The powered hand of a child's prosthesis turns by hand, without end, in a ring on the forearm; this part is the hand's root. The datum is the ring's front face, on the wrist axis. The ring has a 27 mm bore and is 34 mm across outside. Three 2 mm dog points reach in to a radius of 12.6 mm, 5.7 mm behind the face, and must keep the hand on. A rubber ring of 22 × 2.5 mm, squeezed by 0.5 mm, gives the friction. A 21.9 mm contact board seats 7.4 mm behind the face, with motor leads running forward from it. Ahead, tilted back 15°, a motor plate's rear face stands 29 mm out on the tilted axis. Three M2 screws come through it, at (1.5, -5.5), (12, -6) and (-4.6, 6.6) mm across and up. Two motors, 12 wide and 10 high, project 24 mm back from it, centred at (-7.7, -1.4) and (4.5, 3.2) mm; their solder tags, 4 mm to each side of the centre, reach 3 mm further. The fingertips may be knocked with 50 N. Yearly need: 300.

A round running fit and a tilted support in one piece suit aluminium bar: the spigot is turned, the rest milled, and the running faces hard anodised against wear.

The spigot is 26.94 mm. Its front groove has a 23 mm floor, which leaves 2 mm for the 2.5 mm cord. A second groove, 2.15 mm wide with a 24.6 mm floor, lets the dog points run 0.3 mm clear of it, so they add no friction until the hand is pulled or pushed. A 20.5 mm bore passes the leads, and a 22 mm recess seats the board.

The motors are staggered and leave two corners free. One leg fills each: 16.1 × 6.4 mm below one motor with two M2 threads, 6.9 × 5.4 mm above the other with one. Near the plate, the 34 mm round of the bar takes up to 2 mm off the smaller leg's outer corner, and leaves 1.4 mm round its thread. The gaps to the motors are 0.8 and 0.5 mm in height, but only 0.1 mm sideways, so the legs' sides toward the motors are milled to ±0.05 mm. The plate's 2.3 mm holes let it shift 0.15 mm on its screws, so the motors are set clear of both legs before these are tightened. Both legs stand partly over the bore, so their roots are filleted to 3.2 mm.

CAD program (build123d, mm):

```python
"""Wrist base."""

import math
from build123d import *

HAND_BACK = 15
WRIST_D = 34
SPIGOT_D, SPIGOT_L, WRIST_GAP, FLANGE_X = 26.94, 9.5, 0.1, 2.2
KEEP_X = -5.7
KEEP_W = 2.15
KEEP_D = 24.6
O_RING_X = -2.25
O_GROOVE_D = 23
O_GROOVE_W = 3.1
CUP_D = 22
CUP_X = -7.4
WAY_D = 20.5
TAG_ROOM_AT, TAG_ROOM_D = (3.9, -0.7), 6  # x and z of the scallop round the outer solder tag of the motor at (-7.7, -1.4)
PALMAR_LEG, DORSAL_LEG, LEG_SPLIT, LEG_ROOT = (14.5, -9, -2.6), (-8.5, 4.1, 9.5), -1.6, 3.2  # outer y, z0, z1 in the hand's frame
PLATE_X = 33.5
PLATE_T = 4.5
LEG_SCREWS = [(1.5, -5.5), (12, -6), (-4.6, 6.6)]
DOWN = (Align.CENTER, Align.CENTER, Align.MAX)


def turned(*points):
    """A section of (radius, z) points, to be revolved about z."""
    return Face(Wire.make_polygon([(r, 0, z) for r, z in points]))


def leg_outline(z0, z1):
    """The flange and one leg of the wrist base, seen from the side, in the wrist's frame."""
    with BuildSketch() as face:
        with Locations((FLANGE_X, 0)):
            Rectangle(20, 2 * WRIST_D, align=(Align.MAX, Align.CENTER))
        with Locations(Rot(0, 0, HAND_BACK) * Pos(PLATE_X - PLATE_T, z0)):
            Rectangle(PLATE_X, z1 - z0, align=(Align.MAX, Align.MIN))
        fillet([v for v in face.vertices() if abs(v.X - FLANGE_X) < 0.01 and abs(v.Y) < WRIST_D / 2], LEG_ROOT)
    return face.face()


BASE_L = 31
BASE_OUTSIDE = [(SPIGOT_D / 2 - 0.4, -SPIGOT_L), (SPIGOT_D / 2, 0.4 - SPIGOT_L), (SPIGOT_D / 2, WRIST_GAP), (WRIST_D / 2, WRIST_GAP), (WRIST_D / 2, BASE_L)]
BASE_INSIDE = [(CUP_D / 2, -SPIGOT_L), (CUP_D / 2, CUP_X), (WAY_D / 2, CUP_X), (WAY_D / 2, FLANGE_X + 0.4), (0, FLANGE_X + 0.4)]

with BuildPart() as base:
    revolve(turned(*BASE_OUTSIDE, (0, BASE_L), *BASE_INSIDE[::-1]).rotate(Axis.Y, 90), Axis.X)
    for x, width, root in ((KEEP_X, KEEP_W, KEEP_D), (O_RING_X, O_GROOVE_W, O_GROOVE_D)):
        with BuildSketch(Plane.YZ.offset(x)):
            Circle(WRIST_D / 2)
            Circle(root / 2, mode=Mode.SUBTRACT)
        extrude(amount=width / 2, both=True, mode=Mode.SUBTRACT)
    for y, z0, z1 in (PALMAR_LEG, DORSAL_LEG):  # each half keeps one leg
        way = math.copysign(1, y)
        with BuildSketch(Plane.XZ.offset(-LEG_SPLIT)):
            with Locations((FLANGE_X, 0)):
                Rectangle(2 * BASE_L, 2 * WRIST_D, align=(Align.MIN, Align.CENTER))
            add(leg_outline(z0, z1), mode=Mode.SUBTRACT)
        extrude(amount=WRIST_D, dir=(0, way, 0), mode=Mode.SUBTRACT)
        with Locations((FLANGE_X + BASE_L, y + way * WRIST_D / 2, 0)):
            Box(2 * BASE_L, WRIST_D, 2 * WRIST_D, mode=Mode.SUBTRACT)
    with BuildSketch(Plane.XZ.offset(-DORSAL_LEG[0])):  # room round the outer solder tag of the motor at (-7.7, -1.4)
        with Locations(TAG_ROOM_AT):
            Circle(TAG_ROOM_D / 2)
    extrude(amount=WRIST_D, dir=(0, -1, 0), mode=Mode.SUBTRACT)
    with Locations(*[Rot(0, -HAND_BACK, 0) * Plane.YZ.offset(PLATE_X - PLATE_T).location * Pos(*at) for at in LEG_SCREWS]):
        Cylinder(1, 4.5, align=DOWN, mode=Mode.SUBTRACT)
        Cylinder(0.8, 5.8, align=DOWN, mode=Mode.SUBTRACT)

result = base.part
```
